Between a conveyor roller's still hexagon shaft (11.11 mm across flats) and its 6002 bearing's inner ring (bore 15, width 9) goes a part that keys the two and covers the bearing against dust and splashes. Take the turning housing's end face as zero: the ring lies 7.3 to 16.3 mm behind it, lugs on the shaft, 15.2 mm across, start at 18, and the frame stands 6.3 mm in front. The housing has a channel 38.4 mm across and 10 deep; within it a lip, 32.4 to 34.2 mm across, starts 2 mm behind zero. Nothing may rub. The ring brings 190 N across the axis, and 100 N of thrust passes from it to the lugs, with 0.5 mm of play. One cap in two holds a 2 mm wide spring clip that joins ring and shaft. Make 200,000 a year.

One PP moulding does all of this, because PP can be hot-staked. The hub is pressed through the ring at 15.1 mm and its end is formed into a 17 mm head, 1.2 mm thick. Thrust shears that head, less the clip's slot, at 100/((π × 15 − 2.3) × 1.2) = 1.9 MPa. It ends at 17.5 mm, 0.5 short of the lugs.

The bore is 11.4 mm across flats, so it still slides after the ring squeezes it. It is parallel for 6 mm under the balls and drafted only 0.55° beyond, so the load spreads over the ring's width. The flat with the clip's slot sees 190/((6.41 − 2.3) × 9) = 5.1 MPa.

Two 1 mm skirts straddle the housing's lip, and six ribs tie the inner one to the hub. The cone outside stands 4.8 mm proud, 1.5 short of the frame.

The clip straddles a saddle cut into the hub. A closed wall of 1.15 mm stays between its two beds, so dirt along the shaft can get in between the skirts and the bearing only by going round the hub's end.

CAD program (FreeCAD, mm):

```python
"""Seal cap."""

import FreeCAD as App
import Part
from FreeCAD import Vector
from math import cos, radians, sin, tan

CAP_OUT = 4.8  # cap beyond the rim
DRAFT = 1
SEAT_DRAFT = 0.7
CORNER = 0.5  # inside radius of the mouldings
BEARING_BORE_R = 7.5
BEARING_W = 9
BEARING_Z = 7.3
BEARING_MID, BEARING_BACK = BEARING_Z + BEARING_W / 2, BEARING_Z + BEARING_W
HOUSING_L = 21
FACE_R, CAP_R, CONE_T = 10.3, 18.7, 1.6
SKIRT_T, SKIRT_Z, INNER_SKIRT_R, INNER_SKIRT_Z = 1, 5.8, 15, 4.7
HUB_R, HEAD_L = 8.5, 1.2  # shoulder before the inner ring, and hot-staked head behind it
STAKE_L, STAKE_LEAD = 2.5, 0.3  # the hub's end as moulded
HUB_SEAT_R = BEARING_BORE_R + 0.05  # pressed into the inner ring
HEX_BORE = 11.4  # slides on 7/16 in hexagon bar, also once the ring has closed it by 0.1
LAND_L, BORE_DRAFT = 6, 0.55  # within 0.015 of the land over the ring's whole width
CAP_RIBS, CAP_RIB_T = 6, 0.8
STRIP_BEND = 0.5
STRIP_ROOM = 0.3
SHAFT_STRIP_W = 2
FLAT_BED = 5.95
HUB_BED = 7.1
HUB_SADDLE_Z = 16.7
NOTCH_Z = 6.3
AXIS = Vector(0, 0, 1)


def lean(height, draft=DRAFT):
    """What the draft takes over this height."""
    return height * tan(radians(draft))


def profile(*points):
    """Face in the XZ plane through points (x, z), or (x, z, r) where the corner is rounded."""
    corners = [Vector(p[0], 0, p[1]) for p in points]
    runs = []
    for i, p in enumerate(points):
        corner = corners[i]
        if len(p) == 2:
            runs.append([corner])
            continue
        r = p[2]
        u = (corners[i - 1] - corner).normalize()
        v = (corners[(i + 1) % len(corners)] - corner).normalize()
        half = u.getAngle(v) / 2
        middle = corner + (u + v).normalize() * (r / sin(half) - r)
        runs.append([corner + u * (r / tan(half)), middle, corner + v * (r / tan(half))])
    edges = []
    for i, run in enumerate(runs):
        edges.append(Part.LineSegment(runs[i - 1][-1], run[0]).toShape())
        if len(run) == 3:
            edges.append(Part.Arc(*run).toShape())
    return Part.Face(Part.Wire(edges))


def hex_outline(z, grown=0):
    """The hexagon with the bed in its +x flat, every side moved out by grown."""
    flat, bed = HEX_BORE / 2 + grown, FLAT_BED + grown
    w = (SHAFT_STRIP_W + STRIP_ROOM) / 2 + grown
    corner_r = flat / cos(radians(30))
    points = [Vector(flat, -w, z), Vector(bed, -w, z), Vector(bed, w, z), Vector(flat, w, z)]
    for angle in range(30, 360, 60):
        points.append(Vector(corner_r * cos(radians(angle)), corner_r * sin(radians(angle)), z))
    return Part.makePolygon(points + points[:1])


def hex_bore():
    """The cap's bore, with the shaft contact's bed in one flat: a parallel land under the balls, and the least draft beyond it."""
    low, high = BEARING_MID - LAND_L / 2, BEARING_MID + LAND_L / 2
    length = BEARING_MID + CAP_OUT - LAND_L / 2
    grown = lean(length, BORE_DRAFT)
    land = Part.Face(hex_outline(low)).extrude(Vector(0, 0, LAND_L))
    front = Part.makeLoft([hex_outline(low - length, grown), hex_outline(low)], True, True)
    back = Part.makeLoft([hex_outline(high), hex_outline(high + length, grown)], True, True)
    return land.multiFuse([front, back]).removeSplitter()


def under_cone(r):
    """Height of the cap's inner face at radius r."""
    return CONE_T - CAP_OUT * (CAP_R - max(r, FACE_R)) / (CAP_R - FACE_R)


def rib_outline(z, grown=0):
    """Section of the rib along +x, every side moved out by grown."""
    middle = (HUB_R + inner) / 2
    length = (INNER_SKIRT_R - HUB_R) / 2 + grown
    w = CAP_RIB_T / 2 + grown
    return Part.makePolygon([
        Vector(middle - length, -w, z), Vector(middle + length, -w, z),
        Vector(middle + length, w, z), Vector(middle - length, w, z),
        Vector(middle - length, -w, z)])


staked = True

skirt, inner = CAP_R - SKIRT_T, INNER_SKIRT_R - SKIRT_T

# Two labyrinth skirts, and the hub for a 6002 inner ring
cap = profile(
    (0, -CAP_OUT), (CAP_R, -CAP_OUT), (CAP_R, 0), (CAP_R - lean(SKIRT_Z), SKIRT_Z), (skirt, SKIRT_Z),
    (skirt - lean(SKIRT_Z), under_cone(skirt), CORNER),
    (INNER_SKIRT_R + lean(INNER_SKIRT_Z), under_cone(INNER_SKIRT_R), CORNER),
    (INNER_SKIRT_R, INNER_SKIRT_Z), (inner, INNER_SKIRT_Z),
    (inner - lean(INNER_SKIRT_Z), under_cone(inner), CORNER),
    (FACE_R, under_cone(FACE_R), CORNER), (HUB_R + lean(BEARING_Z), under_cone(HUB_R), CORNER),
    (HUB_R, BEARING_Z), (HUB_SEAT_R, BEARING_Z), (HUB_SEAT_R, BEARING_BACK), (0, BEARING_BACK),
).revolve(Vector(0, 0, 0), AXIS, 360)

# The hub's end leads into the ring, and is then staked over it
if staked:
    end = Part.makeCylinder(HUB_R, HEAD_L, Vector(0, 0, BEARING_BACK))
else:
    end = Part.makeCone(HUB_SEAT_R, HUB_SEAT_R - STAKE_LEAD, STAKE_L, Vector(0, 0, BEARING_BACK))
cap = cap.fuse(end).removeSplitter()

# Ribs from the hub to the inner skirt
rib_root = under_cone(FACE_R)
rib = Part.makeLoft([rib_outline(rib_root, lean(INNER_SKIRT_Z - rib_root, SEAT_DRAFT)),
                     rib_outline(INNER_SKIRT_Z)], True, True)
ribs = [rib.rotated(Vector(0, 0, 0), AXIS, (180 + 360 * i) / CAP_RIBS) for i in range(CAP_RIBS)]
cap = cap.multiFuse(ribs).removeSplitter()

# Outer cone
cone = profile((FACE_R, -CAP_OUT), (CAP_R, -CAP_OUT), (CAP_R, 0)).revolve(Vector(0, 0, 0), AXIS, 360)
cap = cap.cut(cone).removeSplitter()
cap = cap.cut(hex_bore()).removeSplitter()

# A second bed, and room for the foot, leave a saddle for the shaft contact; the wall stays closed
bed_w = SHAFT_STRIP_W + STRIP_ROOM
saddle = profile(
    (0, BEARING_MID), (FLAT_BED, BEARING_MID), (FLAT_BED, HUB_SADDLE_Z, STRIP_BEND),
    (HUB_BED, HUB_SADDLE_Z, STRIP_BEND), (HUB_BED, NOTCH_Z), (FACE_R, NOTCH_Z),
    (FACE_R, HOUSING_L), (0, HOUSING_L))
saddle = saddle.translated(Vector(0, -bed_w / 2, 0)).extrude(Vector(0, bed_w, 0))
cap = cap.cut(saddle).removeSplitter()

result = cap
Part.show(result)
```
